- This panel closes a recess in the front cover of a switch-disconnector, where a version with overload protection would show its dials.
- Datum: middle of the recess's upper edge, on its floor.
- The recess is 131.8 mm wide and 3.2 mm deep. It runs down 32.3 mm and is open at the bottom.
- The floor has four openings, 4.6 mm high and 1.85 mm wide, centred 5 and 27 mm below the datum. Their outer faces lie 65.05 mm to the left and right.
- Behind each outer face a catch wall runs back to 5.5 mm behind the floor's front surface. The space behind the openings is free to 9 mm.
- It is pressed in once from the front, by hand, without tools or loose parts.
- It carries no load in use. Indoors, -5 to +40 °C.
- 50,000 a year.

A flat plate with its own snap hooks does this job in one piece, so I injection mould it. V0 polycarbonate is tough enough for the hooks to bend without cracking.

The plate is 131.4 x 32 mm, which leaves 0.2 mm at the sides and top of the recess. At 1.4 mm thick it sits 1.8 mm below the surrounding face.

Each hook is 4 mm wide and 1.1 mm thick at its root, and its barb stands out 0.5 mm. To pass the catch it bends about 0.45 mm over 5.6 mm, a strain of 1.5 x 1.1 x 0.45 / 5.6² = 2.4 %. Polycarbonate stands that for a single push. The tips taper to lead the hooks in. The barbs' shoulders stand 5.6 mm behind the plate, 0.1 mm beyond the ends of the catch walls. At 5.5 mm they would be exactly level with them, which leaves no play, and a hook moulded slightly short wouldn't snap in.

In front of each barb the plate's edge has a notch, 4.4 mm wide and 0.7 mm deep. Blades in the front half of the mould reach through these notches and form the barbs, so the tool needs no slides.

The model, in build123d:

```python
"""Blank panel. The brief's datum lies at (0, -32, 85.8); x runs to the right, y up and z forward."""

from build123d import *

DRAFT = 0.6
SIDE_FRONT = 76
COVER_INSIDE = 80.3
PANEL_HALF = 65.7
PANEL_V = (-64.2, -32.2)
PANEL_BACK = 85.8
PANEL_FACE = 87.2
HOOK_X = 65
HOOKS = (-37, -59)
SNAP_PLAY = 0.1  # from the catch walls' ends to the barbs' shoulders


def block(x0, x1, y0, y1, z0, z1, r=0, angle=DRAFT):
    """A moulded block that has these sizes at z0 and tapers toward z1."""
    with BuildPart() as part:
        with BuildSketch():
            RectangleRounded(x1 - x0, y1 - y0, r) if r else Rectangle(x1 - x0, y1 - y0)
        extrude(amount=abs(z1 - z0))
        draft(part.faces().sort_by(Axis.Z)[1:-1], Plane.XY, angle)
    return Location(((x0 + x1) / 2, (y0 + y1) / 2, z0), (0, 180 * (z1 < z0), 0)) * part.part


def plate(corners, thickness, holes=()):
    """A flat piece on z = 0, from its corners (x, y, radius) and holes (centre, diameter)."""
    with BuildPart() as part:
        with BuildSketch() as outline:
            Polygon(*[c[:2] for c in corners], align=None)
            for x, y, *r in corners:
                if any(r):
                    fillet(outline.vertices().sort_by_distance((x, y, 0))[0], r[0])
            for centre, d in holes:
                with Locations(centre):
                    Circle(d / 2, mode=Mode.SUBTRACT)
        extrude(amount=thickness, dir=(0, 0, 1))
    return part.part


def across(corners, x0, x1):
    """An outline in y and z, drawn out along x."""
    return Plane.YZ.offset(x0) * plate(corners, x1 - x0)


with BuildPart() as panel:
    add(block(-PANEL_HALF, PANEL_HALF, *PANEL_V, PANEL_BACK, PANEL_FACE))
    with Locations(*[Location((s * HOOK_X, v), -90 * s) for s in (-1, 1) for v in HOOKS]):  # snap hooks, each under a notch
        add(block(-2.2, 2.2, 0, 2, PANEL_FACE, PANEL_BACK), mode=Mode.SUBTRACT)
        hook = [(0, PANEL_BACK), (-1.1, PANEL_BACK), (-1, COVER_INSIDE - 2), (-0.1, COVER_INSIDE - 2), (0.5, COVER_INSIDE - 0.4), (0.5, COVER_INSIDE - SNAP_PLAY), (0.07, COVER_INSIDE - SNAP_PLAY)]
        add(across(hook, -3, 3) & block(-2, 2, -3, 3, PANEL_BACK, SIDE_FRONT))

result = panel.part
```
